- Fixed outer body of a crane's column swivel; a spindle turns inside it. Heights are from its foot.
- Two taper bearings 75 × 115 × 25, cup backs facing each other at 50 and 178 mm; a shaft seal 90 × 115 × 10 at 205 to 215.
- Around it, all bored Ø136: the column's flange at 0 to 12.7, the housing's own bolting flange at 12.7 to 25.4, a collar at 174.5 to 184, a stop ring at 184 to 196.7.
- A friction pad hollowed to Ø135.4 rubs on it from 198 mm up.
- A lock nut Ø98 goes in from below. A cap then closes the foot, with four M4 screws on a 125 circle at 45°, 135°, 225° and 315°, and an M4 earth screw at 0° on the same circle.
- Tilting moment 3 kN·m, about a million load cycles.
- Indoors, oil mist and dust. 120 a year.

Everything here is round and on one axis, so I turn it from heavy S355 pipe, 139.7 outside and 101.6 inside; solid bar would mostly become chips.

The pipe's own bore stays between the bearings and leaves shoulders 6.7 mm high for the cups. Their seats are 114.96, a press fit, and are ground in line after the flange and collar are welded on, because welding pulls them.

Outside, both ends are turned to Ø135.4. That slips into the Ø136 bores with 0.3 mm a side, and the full diameter between them gives flange and collar a shoulder to lie against. The upper neck is also the pad's track.

The wall is 10.2 mm at its thinnest. At the flange, 3 × 10⁶ / 117,000 = 26 MPa, so the weld's toe and not the wall will limit its life. The five M4 holes sit mid-wall in the foot.

CAD program (CadQuery, mm):

```python
"""Swivel housing. The drag pad rubs on its neck, above the stop ring and outside the sealed room of the bearings.
Drawn at its height above the floor: its foot lies at z = 1600."""

import math
import cadquery as cq

T10 = 9.53
T13 = 12.7
BLIND = {3: 12, 4: 12, 5: 17, 6: 16, 8: 26, 10: 24}  # depth of a tapped blind hole
TAPER_BEARING = {32015: (75, 115, 25, 19), 32008: (40, 68, 19, 14.5)}  # bore, outside, width, cup
WELD_PLAY = 0.3
COLUMN_TOP = 1600
PILOT_D = 136
HOUSING_D, HOUSING_BORE, HOUSING_TOP = 139.7, 101.6, 1815
MAIN_SEAT = TAPER_BEARING[32015][1]
MAIN_CUP_FIT = MAIN_SEAT - 0.04
LOWER_CUP_Z = 1650
UPPER_CUP_Z = 1778
CAP_CIRCLE = 125
RING_Z = 1784


def on_circle(diameter, angles):
    return [(diameter / 2 * math.cos(math.radians(a)), diameter / 2 * math.sin(math.radians(a))) for a in angles]


def spaced(count, start=0):
    return [start + 360 * k / count for k in range(count)]


def chamfered(profile):
    """The corners of a turned profile; a third number breaks that corner by so much."""
    points = []
    for before, here, after in zip(profile[-1:] + profile[:-1], profile, profile[1:] + profile[:1]):
        for other in (before, after) if len(here) == 3 else ():
            share = here[2] / math.dist(here[:2], other[:2])
            points.append(tuple(h + (o - h) * share for h, o in zip(here[:2], other[:2])))
        if len(here) == 2:
            points.append(here)
    return points


def half_section(profile):
    """A sketch of (radius, z) corners, to revolve about Z."""
    return cq.Workplane("XZ").polyline(chamfered(profile)).close()


CAP_SCREWS = on_circle(CAP_CIRCLE, spaced(4, 45))
HOUSING_EARTH = (CAP_CIRCLE / 2, 0)
CAP_HOLES = [*CAP_SCREWS, HOUSING_EARTH]
HOUSING_NECK, RING_COLLAR_Z = PILOT_D - 2 * WELD_PLAY, RING_Z - T10
HOUSING_PROFILE = [
    (MAIN_CUP_FIT / 2, COLUMN_TOP, 1), (HOUSING_NECK / 2, COLUMN_TOP, 1), (HOUSING_NECK / 2, COLUMN_TOP + 2 * T13), (HOUSING_D / 2, COLUMN_TOP + 2 * T13),
    (HOUSING_D / 2, RING_COLLAR_Z), (HOUSING_NECK / 2, RING_COLLAR_Z), (HOUSING_NECK / 2, HOUSING_TOP, 1.5), (MAIN_CUP_FIT / 2, HOUSING_TOP, 1),
    (MAIN_CUP_FIT / 2, UPPER_CUP_Z), (HOUSING_BORE / 2, UPPER_CUP_Z), (HOUSING_BORE / 2, LOWER_CUP_Z), (MAIN_CUP_FIT / 2, LOWER_CUP_Z)]

housing = half_section(HOUSING_PROFILE).revolve(360, (0, 0, 0), (0, 1, 0))
cap_holes = (
    cq.Workplane("XY", origin=(0, 0, COLUMN_TOP))
    .pushPoints(CAP_HOLES)
    .circle(4 / 2)
    .extrude(BLIND[4])
)

result = housing.cut(cap_holes)
```
